Please design the housing that fills a notch in the back of a robot vacuum's dust bin and guides the bin's latch. Distances are behind the robot's vertical axis, heights above the floor.
- Notch: 56.6 mm wide, flat face at 143 mm, narrowing by half a degree a side upward.
- Joint: the housing is welded ultrasonically to the notch's flat face, up to height 49. Above that the notch is in the bin's lid, which swings up and must stay free. The bin is ABS.
- The bin's round outside continues across: radius 146 at height 10, 159.7 at 21.5, 160 at 49, 159.8 at 66 (top).
- Latch: a plate 50.8 mm wide, height 39 to 63.9, that moves 4 mm down. Its finger ledge, 43 mm wide and 2.5 mm thick from height 39, reaches the outside. Two hooks, 3 mm wide and 6 mm either side of the middle, rise through the top between 150.5 and 157.5 mm.
- Upright coil spring under the latch: 6 mm across, at 153.5 mm, 14 mm long at rest.

A finger may press 30 N against the end of travel. Yearly need: 50,000.

I make it a box in ABS, open toward the bin, with walls of about 2 mm and the bin's own curve as its back. Everything inside stands on that back wall, so the mould opens in one straight line without slides.

The rim toward the bin is welded on once latch and spring are in. A flat rim would spread the vibration over its full 2 mm and melt only in patches. So it carries a pointed ridge, 0.4 mm high and 0.5 mm wide at its foot, which melts first and spreads to a film of about 0.05 mm. The ridge runs along the bottom and up both sides, and leans with the notch's face. It ends at height 48, so that no melt reaches the lid.

The window for finger and ledge is 44 mm wide, from height 33 to 60.5. That leaves 2 mm under the ledge when the latch is down. The hooks rise through a slot in the top, whose sides lean 3° where the mould halves shut on each other.

A U-shaped cradle holds the spring's foot at height 25, which gives the 14 mm length. Its sides stand 3 mm high with 0.3 mm of play, so the spring can't slip sideways.

Two ribs, 1.5 mm thick, end at height 35 and stop the latch after 4 mm. The ceiling at 64 stops it on the way up. With 15 N on each rib, at most 11.3 mm from the wall, the root sees 170 / 25 = 7 MPa.

CAD program (build123d, mm):

```python
"""Latch housing."""

import math
from build123d import *

WALL = 2
DRAFT = 0.5
SHUT_OFF = 3  # degrees of lean where the halves of a mould shut on each other
R = 160
SKIRT = 22
FLOOR, REAR_FLOOR_R = 10, 146  # underside
COIL_D = 6
BIN_SEAM = 49
BIN_TOP = 66
NOTCH_X, NOTCH_W = -143, 56.6
LATCH_WINDOW_W = 44
LATCH_WINDOW_Z = (33, 60.5)
LATCH_Z = 39
LATCH_TRAVEL = 4
HOOK_Y = 6
HOOK_W = 3
LATCH_SPRING_X = -153.5
LATCH_SHELF = 25
RIDGE_H, RIDGE_W = 0.4, 0.5  # pointed ridge that melts into the ultrasonic weld


def lean(height, angle=DRAFT):
    """How far the draft moves a wall over this height."""
    return height * math.tan(math.radians(angle))


ACROSS, LENGTHWISE = Plane.YZ, Plane.XZ


def rect(x0, x1, y0, y1, r=0):
    with BuildSketch() as sketch:
        with Locations(((x0 + x1) / 2, (y0 + y1) / 2)):
            Rectangle(abs(x1 - x0), abs(y1 - y0))
        if r:
            fillet(sketch.vertices(), r)
    return sketch.faces()


def outline(*points):
    """A polygon; a third number rounds that corner."""
    with BuildSketch() as sketch:
        with BuildLine():
            Polyline(*[p[:2] for p in points], close=True)
        make_face()
        for x, y, r in (p for p in points if any(p[2:])):
            fillet(sketch.vertices().sort_by_distance((x, y, 0))[0], r)
    return sketch.faces()


def merged(faces, less=()):
    with BuildSketch() as sketch:
        add(faces)
        if less:
            add(less, mode=Mode.SUBTRACT)
    return sketch.faces()


def drafted(sketch, start, end, plane=Plane.XY, angle=DRAFT):
    """The sketch at start, extruded to end with draft, so that it narrows on the way."""
    prisms = [Solid.extrude(face, (0, 0, end - start)) for face in sketch]
    return [plane.offset(start).location * prism.draft(prism.faces() - prism.faces().filter_by(Plane.XY), Plane.XY, math.copysign(angle, end - start)) for prism in prisms]


def straight(sketch, start, end, plane=Plane.XY):
    return [plane.offset(start).location * Solid.extrude(face, (0, 0, end - start)) for face in sketch]


def turned(*profile):
    """The profile (radius, height), revolved about z."""
    return Solid.revolve(LENGTHWISE.location * outline(*profile)[0], 360, Axis.Z).rotate(Axis.Z, 180)


def pad(sketch, start, end, plane=Plane.XY, angle=DRAFT):
    add(drafted(sketch, start, end, plane, angle))


def pierce(sketch, start, end, plane=Plane.XY):
    add(straight(sketch, start, end, plane), mode=Mode.SUBTRACT)


def trimmed(solids, within):
    """What lies of these solids inside another."""
    return [part for solid in solids for part in (solid & within).solids()]


def bin_skin(inset=0.0):
    """The round back of the bin, widest at the lid's seam."""
    r = R - inset
    return turned((0, FLOOR + inset), (REAR_FLOOR_R - 0.4 * inset, FLOOR + inset), (r - 0.3, SKIRT - 0.5 + 0.4 * inset), (r, BIN_SEAM), (r - 0.2, BIN_TOP - inset), (0, BIN_TOP - inset))


def notch_plan(grow=0.0):
    return rect(-2 * R, NOTCH_X + grow, -NOTCH_W / 2 - grow, NOTCH_W / 2 + grow)


def latch_block():
    """What fills the notch in the back of the bin."""
    with BuildPart() as block:
        pad(rect(0.5 - NOTCH_W / 2, NOTCH_W / 2 - 0.5, FLOOR - 1, BIN_TOP), NOTCH_X + 1, -R - 1, ACROSS)
        add(bin_skin(), mode=Mode.INTERSECT)
        add(drafted(notch_plan(), FLOOR, BIN_TOP), mode=Mode.INTERSECT)
    return block.part


def hook_way():
    """The slot in the top of the latch housing, through which the hooks rise."""
    half = HOOK_Y + HOOK_W + lean(NOTCH_X + R, SHUT_OFF)
    return drafted(rect(-half, half, BIN_TOP - WALL - 1.5, BIN_TOP + 1.5), NOTCH_X + 1, 2.4 - R, ACROSS, SHUT_OFF)[0]


def ridge(at):
    """Section of the weld's ridge on a rim at x = 0; its flanks run on into the rim."""
    return outline((-RIDGE_H, at - RIDGE_W), (RIDGE_H, at), (-RIDGE_H, at + RIDGE_W))


half, front = NOTCH_W / 2 - 0.5, NOTCH_X + 1
with BuildPart() as housing:
    add(latch_block())
    inside = bin_skin(WALL)
    add(trimmed(drafted(rect(WALL - half, half - WALL, FLOOR + WALL + 0.2, BIN_TOP - WALL), front, -R, ACROSS), inside), mode=Mode.SUBTRACT)
    pierce(rect(-LATCH_WINDOW_W / 2, LATCH_WINDOW_W / 2, *LATCH_WINDOW_Z, 1.5), -R - 1, NOTCH_X - 5, ACROSS)
    add(hook_way(), mode=Mode.SUBTRACT)
    gap, rise = COIL_D / 2 + 0.3, LATCH_SHELF + 3
    cradle = merged(rect(-gap - 1.5, gap + 1.5, LATCH_SHELF - WALL, rise), rect(-gap, gap, LATCH_SHELF, rise))
    add(trimmed(drafted(cradle, -R, LATCH_SPRING_X + 5, ACROSS), bin_skin(1)))  # the spring's seat
    stops = [f for s in (1, -1) for f in rect(s * (half - 5), s * (half - 3.5), LATCH_SHELF, LATCH_Z - LATCH_TRAVEL)]
    add(trimmed(drafted(stops, -R, NOTCH_X - 2, ACROSS), bin_skin(1)))  # they end the latch's travel
    rim = Pos(NOTCH_X, 0, FLOOR) * Rot(0, -DRAFT, 0) * Pos(0, 0, -FLOOR)  # leans with the notch's face
    uprights = straight(ridge(half - WALL / 2) + ridge(WALL / 2 - half), FLOOR + WALL, BIN_SEAM - 1)  # they end below the lid
    sill = straight(ridge(FLOOR + WALL / 2), WALL - half, half - WALL, LENGTHWISE)
    add([rim * part for part in uprights + sill])

result = housing.part
```
